The face half of a toy robot's head, 60,000 a year, meets the back half at z = 0 with 2.6 mm screws at (±11, 27) and (±20, -20) mm, in tubes of the back half that reach into this one and seat its bosses at z = 8; the datum is the head's centre, y up, z forward, and the headband and ear cups fit a sphere of 38 mm radius, with 4 mm pegs at the crown and 11° below level at each side. The 58 g head turns by hand on an upright neck 24.2 mm across, 45° each way and no further, between a collar at y = -33 and a flange from -29.35 to -27.45, 28 mm wide in front and 37 mm behind; a rubber ring of 1.5 mm cord, 25 mm across when free, lies in the neck's groove at y = -31.3 and must hold the head as set. A visor about 53 x 36 mm is fitted from inside, and behind it the eye lamps' mask, its front at z = 22, takes 2.2 mm screws at (0, 17.5) and (0, -22.5).

The split runs through the neck's axis, so this half closes round the neck from the front, and its half bore and half peg holes open straight in the mould. It is an ABS shell with a 1.8 mm wall.

The floor is thicker, 3.4 mm, to fill the space between collar and flange with 0.25 mm of play and to cover the whole ring. Its 24.4 mm bore squeezes the cord from 1.5 to 1.2 mm. At the split the bore flares by 0.5 mm a side, wide enough for the free ring to enter before the shells press it in.

The stop is a shelf across the front 90° of the floor. It rises 1.2 mm beside the flange, clears its narrow front, and meets the edges of the wide rear half after 45°.

Four bosses take the back half's screws and two carry the mask. The visor's window is cut straight forward, so a flange can be cemented behind its edge.

CAD program (CadQuery, mm):

```python
"""Head front."""

import math
import cadquery as cq

THIN = 1.8
FINE = 0.6
LEAST = 0.55
PLAY = 0.25
LEAD_IN = 0.3
SCREWS = {2.6: dict(pilot=2.1, boss=5.4),
          2.2: dict(pilot=1.8, boss=4.4)}
NECK_TOP = 188
POST_D = 22
NECK_RANGE = 45
RING_GAP = 1.2
FLARE = 0.5
CHIN_T = 3.4  # the head's floor, which bears on the neck's ring
NECK_FLANGE_Z = NECK_TOP + CHIN_T + PLAY
HEAD_Z, HEAD_R = 221, 38
CHIN = NECK_TOP - HEAD_Z
VISOR = [(0, -17.2), (9.6, -16, 20), (18, -12.8, 10), (26.8, -0.5, 2), (19.3, 19.8, 1), (8, 10.7, 3)]
EAR_TILT = -11
EAR_PEG = 4
HEAD_SCREWS = [(x, z, 8) for reach, z in ((11, 27), (20, -20)) for x in (-reach, reach)]
EYE_SCREWS = [(0, 17.5), (0, -22.5)]
EYE_BOSS = 22
SIDES = (-1, 1)


def tan(degrees):
    return math.tan(math.radians(degrees))


def ball(r):
    return cq.Workplane("XY").sphere(r)


def peg(spot, d, z0, z1, draft, lead):
    """A round pin of diameter d at z0, drawn up to z1. lead flares the end at z0, as a hole's mouth, or chamfers it if negative."""
    length = z1 - z0
    r0, r1 = d / 2, d / 2 - length * tan(draft)
    return (
        cq.Workplane("XZ", origin=(spot[0], spot[1], z0))
        .polyline([(0, 0), (r0 + lead, 0), (r0, abs(lead)), (r1, length), (0, length)])
        .close()
        .revolve(360, (0, 0, 0), (0, 1, 0))
    )


def boss(spot, face, root, d=2.6):
    """A screw boss from its face to the wall at root, with its pilot hole."""
    body = peg(spot, SCREWS[d]["boss"], face, root, -FINE, -LEAD_IN)
    return body.cut(peg(spot, SCREWS[d]["pilot"], face, root, LEAST, LEAD_IN))


def head_body(r, floor, z0):
    """A ball of radius r, cut off by a drafted floor that starts at z0."""
    block = (
        cq.Workplane("YZ")
        .polyline([(floor, z0), (60, z0), (60, 50), (floor + (50 - z0) * tan(FINE), 50)])
        .close()
        .extrude(60, both=True)
    )
    return ball(r).intersect(block)


def neck_gland():
    """The split bore round the neck's friction ring. Its parting edges flare out past the free ring, so the shells squeeze it as they close."""
    r = POST_D / 2 + RING_GAP
    mouth = [(r + FLARE, 0), (r - 1.2, 4.5), (1.2 - r, 4.5), (-r - FLARE, 0), (1.2 - r, -4.5), (r - 1.2, -4.5)]
    plane = cq.Workplane("XZ", origin=(0, -25, 0))
    return plane.circle(r).extrude(15).union(plane.polyline(mouth).close().extrude(15))


def visor_window(gap):
    """The visor's outline, widened by gap."""
    half = [(p[0], p[1]) for p in VISOR]
    window = (
        cq.Workplane("XY", origin=(0, 0, 15))
        .polyline(half + [(-x, y) for x, y in half[:0:-1]])
        .close()
        .offset2D(gap, "intersection")
        .extrude(30)
    )
    # the last corner is hollow, so its radius shrinks as the outline grows
    corners = [(x, y, r + gap) for x, y, r in VISOR[1:-1]]
    x, y, r = VISOR[-1]
    corners.append((x, y, r - gap))
    for x, y, r in corners:
        for way in SIDES:
            window = window.edges(cq.selectors.NearestToPointSelector((way * x, y, 30))).fillet(r)
    return window


shell = head_body(HEAD_R, CHIN, 0).cut(head_body(HEAD_R - THIN, CHIN + CHIN_T, -1))

# the shelf over the neck's flange
low, high = CHIN + CHIN_T - 1, NECK_FLANGE_Z - HEAD_Z + 1.2
spread = 60 * tan(FINE)
sector = (
    cq.Workplane("XZ")
    .polyline([(0, 0), (40 / tan(NECK_RANGE), 40), (-40 / tan(NECK_RANGE), 40)])
    .close()
    .extrude(40)
)
shelf = (
    cq.Workplane("YZ")
    .polyline([(low, 0), (high, 0), (high + spread, 60), (low - spread, 60)])
    .close()
    .extrude(99, both=True)
    .intersect(sector)
    .cut(cq.Workplane("XZ").circle(29 / 2).extrude(40))
)

inside = [
    *(boss((x, y), z, 40) for x, y, z in HEAD_SCREWS),
    *(boss(spot, EYE_BOSS, 40, 2.2) for spot in EYE_SCREWS),
    shelf,
]
for solid in inside:
    shell = shell.union(solid.intersect(ball(HEAD_R - THIN / 2)))

shell = shell.cut(neck_gland())

# holes for the pegs on the crown and at the ears
tilt = math.radians(EAR_TILT)
for direction in [(0, 1, 0), *((way * math.cos(tilt), math.sin(tilt), 0) for way in SIDES)]:
    hole = (
        cq.Workplane(cq.Plane(origin=(0, 0, 0), xDir=(0, 0, 1), normal=direction))
        .workplane(offset=30)
        .circle((EAR_PEG + 0.1) / 2)
        .extrude(10)
    )
    shell = shell.cut(hole)

shell = shell.cut(visor_window(0.05).cut(ball(HEAD_R - THIN - 0.5)))

result = shell
```
